The can is the body of a spring balancer beside a robot's lower arm. It joins two end plates whose facing shoulders are 635 mm apart; the plates will be made to suit it. Inside run compression springs 202 mm across and a piston with a plastic guide ring of 206 mm. The springs push on one plate while the other hangs from the arm, so the can is pulled lengthwise by up to 15.7 kN, once per robot cycle. The arm's side is 142 mm from the can's axis. Oil mist and wash-down surround it; 300 a year are needed.

This is a long tube in light tension, so I look for a stock size that needs no machining. Seamless S355 tube of 220 mm outside and 6 mm wall has a 208 mm bore. That leaves 3 mm round the springs and 1 mm round the guide ring. A drawn bore may stray by 0.9 mm, and the ring still passes.

The wall's section is π × 214 × 6 = 4,030 mm², so 15.7 kN gives only 4 MPa. Strength does not set the wall; 6 mm gives sound welds to the end plates.

The outside lies 110 mm from the axis and clears the arm by 32 mm.

The tube is sawn square to 635 mm and otherwise left plain. Its ends butt on the plates' shoulders and are MAG-welded there, which also covers the sawn edges. Paint follows welding, because heat would burn it off.

The model, in build123d:

```python
"""Can."""

import math
from build123d import *

CAN_D = 220
CAN_WALL = 6
CAN_TOP = -85
CAN_END = -740


def rounded(corners):
    """The polygon through (u, v) or (u, v, radius)."""
    out = []
    for before, corner, after in zip([corners[-1], *corners], corners, [*corners[1:], corners[0]]):
        if len(corner) < 3:
            out.append((tuple(corner),))
            continue
        here = Vector(corner[:2])
        a, b = (Vector(before[:2]) - here).normalized(), (Vector(after[:2]) - here).normalized()
        half, r = math.acos(a.dot(b)) / 2, corner[2]
        points = (here + a * (r / math.tan(half)), here + (a + b).normalized() * (r / math.sin(half) - r), here + b * (r / math.tan(half)))
        out.append(tuple((p.X, p.Y) for p in points))
    return out


def point(axis, spot, level):
    return {"x": (level, *spot), "y": (spot[0], level, spot[1]), "z": (*spot, level)}[axis[-1]]


def wire(outline, axis="z", level=0.0):
    edges = []
    for corner, after in zip(outline, [*outline[1:], outline[0]]):
        if len(corner) == 3:
            edges.append(Edge.make_three_point_arc(*(point(axis, p, level) for p in corner)))
        if math.dist(corner[-1], after[0]) > 1e-6:
            edges.append(Edge.make_line(point(axis, corner[-1], level), point(axis, after[0], level)))
    return Wire(edges)


def turned(profile, axis="z", at=(0, 0)):
    """The profile (radius, level) or (radius, level, corner), revolved about the axis through at."""
    solid = Solid.revolve(Face(wire(rounded(profile), "y")), 360, Axis.Z)
    return solid.moved(Pos(point(axis, at, 0)) * {"x": Rot(0, 90, 0) * Rot(0, 0, 30), "y": Rot(-90, 0, 0) * Rot(0, 0, 30), "z": Rot(0, 0, 0)}[axis])


CAN_BORE, CAN_LIP = CAN_D - 2 * CAN_WALL, 10


def collar(bore, outside, start, end):
    return turned([(bore / 2, start), (outside / 2, start), (outside / 2, end), (bore / 2, end)])


with BuildPart() as can:
    add(collar(CAN_BORE, CAN_D, CAN_END + CAN_LIP, CAN_TOP - CAN_LIP))

result = can.part
```
